The tail of a small drone is a 30 mm tube with a motor on top and another below, and it needs an upper cover against rain and wind at 100 km/h. Take the rotor axis where it crosses the tube's axis as datum, x forward along the tube, z up, in mm. The motor is 48 across and stands on a plate whose top is at z = 19.5, 45 wide, from x = −24.5 to 26.5. The propeller sweeps above z = 45 out to a radius of 190. A lower cover ends at z = −8.6, with 3 mm pegs at (0,±29.5) that reach z = −4. At x = 45 an M3 screw comes up through a 6 mm spacer across the tube, flush with the tube's top, and stands 4 mm above it. At x = 226 the body shell begins. It goes on after this cover and slides back the last 7 mm; its end wall, 2 mm thick, has holes of 7.4 mm right through at y ±27, z 11. Twenty a year.

This cover carries only air loads, so weight and fit decide. I sinter it in PA12 with a 1.2 mm wall and paint it; the curved skin, its boss and its pegs come out as one piece without tooling.

A round opening of 52 mm leaves 2 mm about the motor. Further forward the skin narrows to little more than the tube, and it stays below the propeller. Under the tube's axis the front end is open 30.6 mm wide, for the cover to drop straight down over the tube. Sintering strays by some 0.3 mm and paint adds to it, so with 30.2 mm, only 0.1 mm a side, the cover might jam. Of 30.6 mm a tight print still leaves 30.3 mm, which is 0.15 mm a side for a coat of some 0.1 mm. The round above is 30.8 mm at this end, so that it doesn't pinch the tube either.

At x = 45 a boss 10 mm long and 14 mm wide rests on the tube and holds a brass insert for the one screw, which clamps the cover against the tube and not against thin skin. The ends need no screws: two 7 mm pegs enter the body shell, and two 3.4 mm holes take the lower cover's pegs.

CAD program (CadQuery, mm):

```python
"""Tail fairing. The brief's datum lies at x = -386, z = 154 here; the axes point the same way."""

import math
import cadquery as cq

TUBE_Z = 154  # height of the tube's axis
TAIL_X = -386  # axis of the tail rotors
TUBE_D = 30
HULL = [
    [(-394, 0, 185), (-401, 0, 185), (-413, 0, 185), (-421, 0, 180), (-423, 0, 166), (-424, 0, 151), (-422, 0, 123), (-412, 0, 117), (-394, 0, 117)],
    [(-391, 0, 185), (-399, 6, 185), (-412, 11, 185), (-421, 17, 180), (-423, 19, 166), (-424, 19, 151), (-422, 18, 123), (-410, 10, 117), (-391, 0, 117)],
    [(-384, 0, 185), (-390, 11, 185), (-398, 23, 184), (-401, 33, 179), (-402, 35, 166), (-402, 35, 151), (-401, 34, 123), (-396, 20, 117), (-384, 0, 117)],
    [(-366, 0, 184), (-366, 11, 184), (-366, 21, 182), (-366, 29, 177), (-366, 33, 166), (-366, 34, 153), (-366, 31, 128), (-366, 18, 119), (-366, 0, 119)],
    [(-332, 0, 176), (-332, 6, 175), (-332, 12, 172), (-332, 18, 168), (-332, 21, 161), (-332, 23, 154), (-332, 19, 136), (-332, 11, 131), (-332, 0, 130)],
    [(-288, 0, 172), (-288, 5, 172), (-288, 11, 170), (-288, 17, 167), (-288, 18, 160), (-288, 18, 153), (-288, 16, 138), (-288, 8, 136), (-288, 0, 135)],
    [(-235, 0, 174), (-235, 5, 174), (-235, 11, 172), (-235, 17, 170), (-235, 19, 162), (-235, 19, 154), (-235, 17, 137), (-235, 9, 135), (-235, 0, 135)],
    [(-185, 0, 181), (-185, 7, 180), (-185, 14, 178), (-185, 24, 175), (-185, 28, 166), (-185, 30, 157), (-185, 28, 134), (-185, 15, 127), (-185, 0, 127)],
    [(-146, 0, 202), (-145, 10, 198), (-145, 21, 191), (-145, 40, 184), (-145, 47, 174), (-145, 54, 164), (-145, 48, 130), (-145, 30, 110), (-145, 0, 108)],
    [(-103, 0, 249), (-103, 13, 244), (-103, 30, 220), (-103, 70, 197), (-103, 81, 184), (-103, 92, 169), (-103, 76, 133), (-103, 55, 103), (-103, 0, 102)],
    [(-55, 0, 264), (-55, 14, 261), (-55, 36, 236), (-55, 102, 214), (-55, 117, 193), (-55, 131, 169), (-50, 104, 135), (-55, 70, 103), (-55, 0, 102)],
    [(-10, 0, 264), (-10, 12, 260), (-10, 34, 243), (-10, 114, 220), (-10, 143, 196), (-10, 170, 170), (-10, 153, 131), (-10, 87, 103), (-10, 0, 102)],
    [(45, 0, 257), (45, 10, 255), (45, 31, 243), (45, 118, 223), (45, 143, 195), (45, 169, 170), (45, 154, 131), (45, 92, 103), (45, 0, 102)],
    [(92, 0, 244), (92, 7, 242), (92, 24, 232), (92, 107, 206), (95, 136, 181), (99, 168, 163), (97, 166, 128), (91, 94, 103), (89, 0, 102)],
    [(121, 0, 236), (121, 6, 235), (122, 20, 227), (123, 105, 197), (131, 127, 181), (146, 162, 160), (134, 151, 130), (117, 88, 103), (109, 0, 102)],
    [(141, 0, 229), (142, 5, 227), (142, 17, 222), (138, 99, 197), (145, 110, 181), (161, 135, 152), (154, 126, 120), (134, 70, 107), (121, 0, 104)],
    [(160, 0, 223), (161, 5, 220), (163, 12, 217), (168, 61, 199), (166, 63, 185), (180, 72, 153), (175, 67, 129), (149, 41, 112), (130, 0, 107)],
    [(174, 0, 219), (177, 3, 218), (184, 5, 215), (200, 18, 206), (193, 19, 189), (209, 23, 160), (204, 20, 147), (161, 13, 124), (137, 0, 111)],
    [(179, 0, 218), (183, 0, 217), (189, 0, 214), (202, 0, 206), (196, 0, 188), (215, 0, 160), (209, 0, 146), (164, 0, 125), (142, 0, 114)],
]
HULL_BLENDS = (99, 6, 99, 7, 99, 8, 8, 99, 99)  # how far the rounding of each line reaches
WALL = 1.2
PLAY = 0.4  # of a printed hole or pocket over what it takes
PARTING_Z = 146
JOINT_X = -160  # joint between body and tail, which the printer's room needs: bonded below, pegged above
TAIL_PEGS = [(TAIL_X, -29.5), (TAIL_X, 29.5)]
JOINT_PEGS = [(side * 27, z) for z in (133, 165) for side in (-1, 1)]  # y, z
PEG_D, PEG_L, JOINT_PEG_D = 3, 4, 7
INSERT_D, INSERT_L = 4, 4  # brass heat-set insert M3
TAIL_BOLT_S = 45
SPACER_D = 6  # spacer through the tube, which the screw would crush without it
MOTOR_HOLE = 52
SIDES = (-1, 1)  # below and above the tube


def rod(d, start, end):
    way = cq.Vector(end) - cq.Vector(start)
    plane = cq.Plane(origin=start, xDir=way.cross(cq.Vector(1, 2, 3)), normal=way)
    return cq.Solid.makeCylinder(d / 2, way.Length).moved(plane.location)


def pillars(d, places, z0, z1):
    return [rod(d, (x, y, z0), (x, y, z1)) for x, y in places]


def brick(x0, x1, y0, y1, z0, z1):
    return cq.Solid.makeBox(x1 - x0, y1 - y0, z1 - z0, cq.Vector(x0, y0, z0))


def flip(p):
    return cq.Vector(p.x, -p.y, p.z)


def faired(points, steps):
    """Points on the cubic B-spline of a polygon that starts and ends on the plane of symmetry."""
    p, out = [flip(points[1]), *points, flip(points[-2]), points[-1]], []
    for k in range((len(points) - 1) * steps + 1):
        i, t = k // steps, k % steps / steps
        out.append((p[i] * (1 - t) ** 3 + p[i + 1] * (3 * t**3 - 6 * t * t + 4) + p[i + 2] * (3 * t * (1 + t - t * t) + 1) + p[i + 3] * t**3) / 6)
    return out


def lines_plan(stations, blends, steps):
    """The control polygons of the left half's sections, with so many steps from station to station."""
    rows = []
    for station in stations:
        points = [cq.Vector(p) for p in station]
        row = points[:1]
        for a, b, reach_a, reach_b in zip(points, points[1:], blends, blends[1:]):
            span = (b - a).Length
            row += [a + (b - a) * min(reach_a / span, 1 / 3), b + (a - b) * min(reach_b / span, 1 / 3), b]
        rows.append(row)
    return [list(row) for row in zip(*(faired(line, steps) for line in zip(*rows)))]


def normal(net, i, j):
    last, end = len(net) - 1, len(net[0]) - 1

    def at(a, b):
        p = net[last - abs(last - abs(a))][end - abs(end - abs(b))]
        return p if 0 <= a <= last and 0 <= b <= end else flip(p)

    if i in (0, last) and j in (0, end):
        return (normal(net, abs(i - 1), j) + normal(net, i, abs(j - 1))).normalized()
    return (at(i + 1, j) - at(i - 1, j)).normalized().cross((at(i, j + 1) - at(i, j - 1)).normalized()).normalized()


def flank(net, inset=0):
    """The left half of a skin, lofted through its sections; with an inset, its inner face."""
    sections = []
    for i, row in enumerate(net):
        p = [q - normal(net, i, j) * inset for j, q in enumerate(row)]
        # square to the plane of symmetry; the last term keeps a direction where the whole section lies in that plane
        start = (p[1] - flip(p[1])) / 2 + (p[1] - p[0]) * 1e-6
        end = (flip(p[-2]) - p[-2]) / 2 + (p[-1] - p[-2]) * 1e-6
        edge = cq.Edge.makeSpline(
            faired(p, 1),
            tangents=[start, end],
            parameters=[float(k) for k in range(len(p))],
            scale=False,
            tol=1e-15,
        )
        sections.append(cq.Wire.assembleEdges([edge]))
    return next(face for face in cq.Solid.makeLoft(sections).Faces() if face.geomType() == "BSPLINE")


def skin(net, inset=0):
    half = flank(net, inset)
    return cq.Solid.makeSolid(cq.Shell.makeShell([half, half.mirror("XZ")]))


TAIL_BOLT = [(TAIL_X + TAIL_BOLT_S, 0)]
TAIL_INSERT_Z = TUBE_Z + TUBE_D / 2


def hull(inset=0):
    return skin(lines_plan(HULL, HULL_BLENDS, 3), inset)


def shell_section(box, solid):
    """The part of the hull in a box, hollow but for the bosses and ribs that are listed."""
    return hull().intersect(box).cut(hull(WALL).cut(*solid))


def joint_flange():
    return brick(JOINT_X - 2, JOINT_X + 2, -60, 60, 90, 220)


def tube_way(start, end, seat, screw):
    """Room for a tube along x, and for the spacer through it. Along the seat it is flattened, so that a shell bears on the tube."""
    lands = [brick(*seat, -5, 5, *sorted((side * TUBE_D / 2, side * TUBE_D))) for side in SIDES]
    return rod(TUBE_D + PLAY, (start, 0, 0), (end, 0, 0)).cut(*lands).fuse(*pillars(SPACER_D + 2 * PLAY, [(screw, 0)], -TUBE_D / 2, TUBE_D / 2))


def spar_way():
    way = tube_way(0, JOINT_X + 5 - TAIL_X, (TAIL_BOLT_S - 6, TAIL_BOLT_S + 6), TAIL_BOLT_S)
    return way.moved(cq.Location(cq.Vector(TAIL_X, 0, TUBE_Z)))


def joint_pegs(upper, play=0):
    return [rod(JOINT_PEG_D + play, (JOINT_X - 1, y, z), (JOINT_X + PEG_L, y, z)) for y, z in JOINT_PEGS if (z > PARTING_Z) == upper]


def tail_section(z0, z1):
    boss = brick(TAIL_BOLT[0][0] - 5, TAIL_BOLT[0][0] + 5, -7, 7, 90, 220)
    blocks = [brick(x - 3.5, x + 3.5, *sorted((y - math.copysign(3.2, y), 2 * y)), PARTING_Z - 5, PARTING_Z + PEG_L + 2) for x, y in TAIL_PEGS]
    section = shell_section(brick(-440, JOINT_X, -80, 80, z0, z1), [joint_flange(), boss, *blocks])
    return section.cut(spar_way(), *pillars(MOTOR_HOLE, [(TAIL_X, 0)], 90, 220))


fairing = tail_section(PARTING_Z, 220)
entry = brick(TAIL_X, JOINT_X + 1, -TUBE_D / 2 - 0.3, TUBE_D / 2 + 0.3, PARTING_Z - 1, TUBE_Z)  # drops over the tube, even when printed tight and painted
front_round = rod(TUBE_D + 2 * PLAY, (JOINT_X - 3, 0, TUBE_Z), (JOINT_X + 3, 0, TUBE_Z))  # widens the front end above that entry
holes = pillars(INSERT_D, TAIL_BOLT, TUBE_Z, TAIL_INSERT_Z + INSERT_L + 1) + pillars(PEG_D + PLAY, TAIL_PEGS, PARTING_Z - 1, PARTING_Z + PEG_L + 0.5)
fairing = fairing.cut(entry, front_round, *holes).fuse(*joint_pegs(True))

result = cq.Workplane(obj=fairing)
```
